Body of a charger's Type 2 outlet. Datum: rim centre, flat up, z forward.

- Plug: well 51.8 across, flat at y 18.9, 35.5 deep. Tubes 13.8 at (0, 0), (±16, 0), (±8, −13.9), and 9.3 at (±8, 11.2), ending at z −8.
- Contacts enter from z −46: power 9 × 32.8, central earth 9 × 35.8, pilots 5 × 27.8; collars 0.8 larger, with O-rings. Retainer screws 2.9 at (±20.5, ±12.5).
- Posts: M4 at (±50, 14) and (0, −40), ending at z −13.5.
- Lid flange: seat z −7 on 3.5 of foam; screws 2.9 at (±37, ±11).
- Lock: 4 mm pin from above at z −21, O-ring 4 × 1.5; case wall at y 29; screws 2.9 at (±33, 21), seat z −15.8.
- Rain drains into a 5 mm hose.
- 100 N push, 300 N pull on the pin; 32 A, 400 V; −35 to +55 °C; 20,000 a year.

The body insulates live contacts beside warm metal and also takes the plug's pull, so it is moulded in flame-retardant, glass-filled PA6.

A 3 mm flange at z −10.5 rests on the posts, with three gussets back to the barrel. The well and tubes taper by 0.5 to 0.7° and have the standard's size at half depth, which splits the draft's error.

Each contact has its own tube. The chamber ends 0.2 in front of the fingers, and a flared mouth leads in the O-ring.

A 9 mm wide block guides the lock pin. After the O-ring's seat, about 8.2 mm of bore remains, two pin diameters. With 300 N midway along 7.5 mm of projecting pin, a linear pressure peaks near 62 MPa at the edge; this needs a pull test. One side core forms the bore, its seat and a hollow that thins the block.

A nipple at the well's lowest point, 6.2 across, stretches the hose for a tight fit.

The part in FreeCAD (millimetres):

```python
"""Socket body."""

import FreeCAD as App
import Part
from FreeCAD import Vector
from math import atan2, degrees, hypot, radians, sin, tan


def corners(dx, dy, y=0):
    return [(sx * dx, y + sy * dy) for sy in (-1, 1) for sx in (-1, 1)]


def both_sides(half):
    """A closed outline from its right half."""
    return half + [(-x, *rest) for x, *rest in reversed(half) if x]


M5_CLEAR = 5.5
HEAD_R = 157.5
WALL = 3
DRAFT = 1
BORE_DRAFT = 0.6
RIB_T = 1.8
ROOT_R = 0.7
SMALL_BOSS = 6.4
SMALL_PILOT = 2.3
PILOT_DEPTH = 9.2
NIPPLE_D, DRAIN_D = 6.2, 3.4  # the nipples stretch the drain hose by a fifth
SOCKET_Z = 125
RECESS_Z = 121
WELL_D, WELL_FLAT, WELL_DEPTH, TUBE_SETBACK, POWER_TUBE, PILOT_TUBE, TUBE_DRAFT = 51.8, 18.9, 35.5, 8, 13.8, 9.3, 0.7
POWER_PINS = {"PE": (0, 0), "L1": (16, 0), "L2": (8, -13.9), "L3": (-8, -13.9), "N": (-16, 0)}
PILOT_PINS = {"CP": (-8, 11.2), "PP": (8, 11.2)}
BARREL_R = 29
BARREL_FLAT = 22
BODY_L = 46
EARTH_SLEEVE, POWER_SLEEVE, PILOT_SLEEVE = (35.8, 6, 9, 5.8, 3.6), (32.8, 6, 9, 5.8, 3.6), (27.8, 3, 5, 3, 1.4)
SLEEVE_PINS = {"Earth": ["PE"], "Power": ["L1", "L2", "L3", "N"], "Pilot": ["PP", "CP"]}
SLEEVE_PLACES = {kind: [(POWER_PINS | PILOT_PINS)[pin] for pin in pins] for kind, pins in SLEEVE_PINS.items()}
SOCKET_POSTS = [(-50, 14), (50, 14), (0, -40)]
BODY_FLANGE, BODY_FLANGE_T = both_sides([(5, -46, 6), (40, -21, 20), (56, 8, 5), (56, 21, 5), (20, 32, 10)]), 3
BODY_FOAM_GAP = 3.5
BODY_FLANGE_Z = RECESS_Z - WALL - BODY_FOAM_GAP - SOCKET_Z
RETAINER_SCREWS, SOCKET_DRAIN, SPIGOT_Z = corners(20.5, 12.5), (0, -23.8), -60
SOCKET_SCREWS = corners(37, 11)
FLANGE_SEAT_Z = BODY_FLANGE_Z + BODY_FOAM_GAP
LOCK_Y = 29
LOCK_PIN_DEPTH = 21
LOCK_PIN_D = 4
LOCK_GUIDE_W = 9
LOCK_EARS = [(-33, -8), (33, -8)]
PIN_Z = 5.2
LOCK_SEAL_SEAT = (6.4, 1.9)


def profile(points, z=0):
    """A polygon; a third number rounds that corner."""
    nodes = [Vector(p[0], p[1], z) for p in points]
    arcs, ends = [], []
    for i, (node, point) in enumerate(zip(nodes, points)):
        radius = point[2] if len(point) == 3 else 0
        if not radius:
            arcs.append([])
            ends.append((node, node))
            continue
        back = (nodes[i - 1] - node).normalize()
        ahead = (nodes[(i + 1) % len(nodes)] - node).normalize()
        half = back.getAngle(ahead) / 2
        start, end = node + back * (radius / tan(half)), node + ahead * (radius / tan(half))
        middle = node + (back + ahead).normalize() * (radius / sin(half) - radius)
        arcs.append([Part.Arc(start, middle, end).toShape()])
        ends.append((start, end))
    edges = []
    for arc, (_, start), (end, _) in zip(arcs, ends, ends[1:] + ends[:1]):
        edges += arc + [Part.LineSegment(start, end).toShape()]
    return Part.Wire(edges)


def prism(points, direction):
    return Part.Face(Part.makePolygon(points + points[:1])).extrude(direction)


def post(d, z0, z1, at=((0, 0),), draft=0):
    """Round bosses or holes, d across at z0, narrowing toward z1."""
    height, z = abs(z1 - z0), min(z0, z1)
    if not draft:
        return [Part.makeCylinder(d / 2, height, Vector(x, y, z)) for x, y in at]
    radii = [d / 2, d / 2 - height * tan(radians(draft))]
    low, high = radii if z1 > z0 else radii[::-1]
    return [Part.makeCone(low, high, height, Vector(x, y, z)) for x, y in at]


def flatted(radius, flat, z0, z1, draft):
    """The Type 2 outline: a circle with a flat on top. It narrows from z0 toward z1."""
    # The cone's seam is turned into the part that the flat removes
    cone = post(2 * radius, z0, z1, draft=draft)[0].rotated(Vector(0, 0, 0), Vector(0, 0, 1), 90)
    end = flat - abs(z1 - z0) * tan(radians(draft))
    outline = [(flat, z0), (end, z1), (2 * radius, z1), (2 * radius, z0)]
    return cone.cut(prism([Vector(-radius, y, z) for y, z in outline], Vector(2 * radius, 0, 0)))


def pad(size, height, radius=0, draft=0):
    """A rectangular pad or pocket of that size at its foot, narrowing upward."""
    wires = []
    for z in (0, height):
        lean = z * tan(radians(draft))
        x, y, r = size[0] / 2 - lean, size[1] / 2 - lean, max(radius - lean, 0)
        wires.append(profile([(x, -y, r), (x, y, r), (-x, y, r), (-x, -y, r)], z))
    return Part.makeLoft(wires, True, True)


def level(shape, z):
    """The flat faces at that height."""
    return [f for f in shape.Faces if isinstance(f.Surface, Part.Plane)
            and abs(f.Surface.Axis.z) > 0.9999 and abs(f.CenterOfMass.z - z) < 0.01]


def inner_edges(shape, z):
    """The edges inside the outlines of the flat faces at that height."""
    return [e for f in level(shape, z) for w in f.Wires if not w.isSame(f.OuterWire) for e in w.Edges]


def gusset(points):
    """A rib with that outline in x and z; it thins away from its first point."""
    root, tip = points[0][1], max((z for _, z in points), key=lambda z: abs(z - points[0][1]))
    taper = both_sides([(RIB_T / 2, root), (RIB_T / 2 - abs(tip - root) * tan(radians(BORE_DRAFT)), tip)])
    rib = prism([Vector(x, -RIB_T, z) for x, z in points], Vector(0, 2 * RIB_T, 0))
    return rib.common(prism([Vector(0, y, z) for y, z in taper], Vector(HEAD_R, 0, 0)))


def screw_bosses(body, at, root, top, d=SMALL_BOSS, pilot=SMALL_PILOT, depth=PILOT_DEPTH):
    body = body.fuse(post(d, top, root, at, -DRAFT))
    return body.cut(post(pilot + 0.1, top, top + (depth if root > top else -depth), at, BORE_DRAFT))


flange_back, floor_back, throat = BODY_FLANGE_Z - BODY_FLANGE_T, -WELL_DEPTH - WALL, -TUBE_SETBACK - 2
lean, lock_bosses = tan(radians(TUBE_DRAFT)), [(x, y + LOCK_Y) for x, y in LOCK_EARS]
guide_root, guide_back = WELL_FLAT + 1, -LOCK_PIN_DEPTH - LOCK_GUIDE_W / 2

body = Part.Face(profile(BODY_FLANGE, flange_back)).extrude(Vector(0, 0, BODY_FLANGE_T))
body = body.fuse([
    flatted(BARREL_R, BARREL_FLAT, BODY_FLANGE_Z, 0, 0.5),
    flatted(BARREL_R - 0.5, BARREL_FLAT - 0.5, flange_back, floor_back, TUBE_DRAFT),
]).removeSplitter()
body = body.makeFillet(0.5, inner_edges(body, BODY_FLANGE_Z))
body = body.makeFillet(ROOT_R, inner_edges(body, flange_back))

# Guide of the lock pin; two webs tie it to the flange
guide = pad((LOCK_GUIDE_W, LOCK_Y - guide_root), flange_back - guide_back, draft=BORE_DRAFT)
guide = guide.makeFillet(3, [e for e in guide.Edges
                             if abs(e.CenterOfMass.z - (flange_back - guide_back)) < 0.01
                             and abs(e.CenterOfMass.x) > LOCK_GUIDE_W / 2 - 0.5])
guide.Placement = App.Placement(Vector(0, (LOCK_Y + guide_root) / 2, flange_back), App.Rotation(Vector(1, 0, 0), 180))
body = body.fuse(guide).removeSplitter()

# The hollow between the lock pin's guide and the flange
guide_core = pad((5, 2.2), LOCK_Y - BARREL_FLAT + 0.5, 0.8, DRAFT)
guide_core.Placement = App.Placement(Vector(0, LOCK_Y, flange_back - 1.3), App.Rotation(Vector(1, 0, 0), 90))
body = body.cut(guide_core)

for x, y in SOCKET_POSTS:
    rib = gusset([(BARREL_R - 2, flange_back), (hypot(x, y) - 5, flange_back), (BARREL_R - 2, flange_back - 18)])
    body = body.fuse(rib.rotated(Vector(0, 0, 0), Vector(0, 0, 1), degrees(atan2(y, x))))
body = body.removeSplitter()

# The well and the tubes have the standard's sizes at half their depth
well_lean = tan(radians(0.5)) * WELL_DEPTH / 2
body = body.cut(flatted(WELL_D / 2 + well_lean, WELL_FLAT + well_lean, 0, -WELL_DEPTH, 0.5)).removeSplitter()
body = body.makeFillet(1, inner_edges(body, 0))
for pins, tube in ((POWER_PINS, POWER_TUBE), (PILOT_PINS, PILOT_TUBE)):
    body = body.fuse(post(tube + lean * (WELL_DEPTH - TUBE_SETBACK), -WELL_DEPTH, -TUBE_SETBACK, pins.values(), TUBE_DRAFT))
    body = body.fuse(post(tube + 0.4, floor_back, -BODY_L, pins.values(), DRAFT))
body = screw_bosses(body, RETAINER_SCREWS, floor_back, -BODY_L, depth=7.8)
body = body.fuse(post(NIPPLE_D, floor_back, SPIGOT_Z, [SOCKET_DRAIN], 0.5))  # drain at the well's lowest point
body = body.removeSplitter()
body = body.makeFillet(0.5, inner_edges(body, floor_back))
body = body.makeFillet(0.5, [e for z in (-WELL_DEPTH, -TUBE_SETBACK) for f in level(body, z) for e in f.Edges])
body = body.cut(post(DRAIN_D, -WELL_DEPTH + 1, SPIGOT_Z, [SOCKET_DRAIN], 0.5))

# Each sleeve's chamber ends 0.2 in front of its fingers, and has a lead-in for its O-ring
for at, (length, pin, outside, *_) in zip(SLEEVE_PLACES.values(), (EARTH_SLEEVE, POWER_SLEEVE, PILOT_SLEEVE)):
    body = body.cut(post(outside + 1.3, -BODY_L, length + 0.2 - BODY_L, at, TUBE_DRAFT))
    body = body.cut(post(outside + 2.1, -BODY_L, 1.2 - BODY_L, at, 20))
    body = body.cut(post(pin + 0.6, throat, floor_back, at, -0.5))
    body = body.cut(post(pin + 0.6, throat, -TUBE_SETBACK, at, -14))

# Blind bosses for the lid's flange, and bosses for the lock
body = body.fuse(post(SMALL_BOSS, flange_back, flange_back - WALL, SOCKET_SCREWS, DRAFT))
body = screw_bosses(body, SOCKET_SCREWS, BODY_FLANGE_Z, FLANGE_SEAT_Z, depth=8)
body = body.fuse(post(SMALL_BOSS, BODY_FLANGE_Z, FLANGE_SEAT_Z - 1, lock_bosses, DRAFT))
body = screw_bosses(body, lock_bosses, flange_back, PIN_Z - LOCK_PIN_DEPTH)
body = body.cut(post(M5_CLEAR, BODY_FLANGE_Z, flange_back, SOCKET_POSTS))  # for M4, with room to centre the socket

# Guide for the lock pin, with the seat of its O-ring
pin_start, pin_axis = Vector(0, LOCK_Y, -LOCK_PIN_DEPTH), Vector(0, -1, 0)
body = body.cut(Part.makeCylinder(LOCK_PIN_D / 2 + 0.15, LOCK_Y - WELL_FLAT + 0.5, pin_start, pin_axis))
body = body.cut(Part.makeCylinder(LOCK_SEAL_SEAT[0] / 2, LOCK_SEAL_SEAT[1], pin_start, pin_axis))

result = body.removeSplitter()
Part.show(result)
```
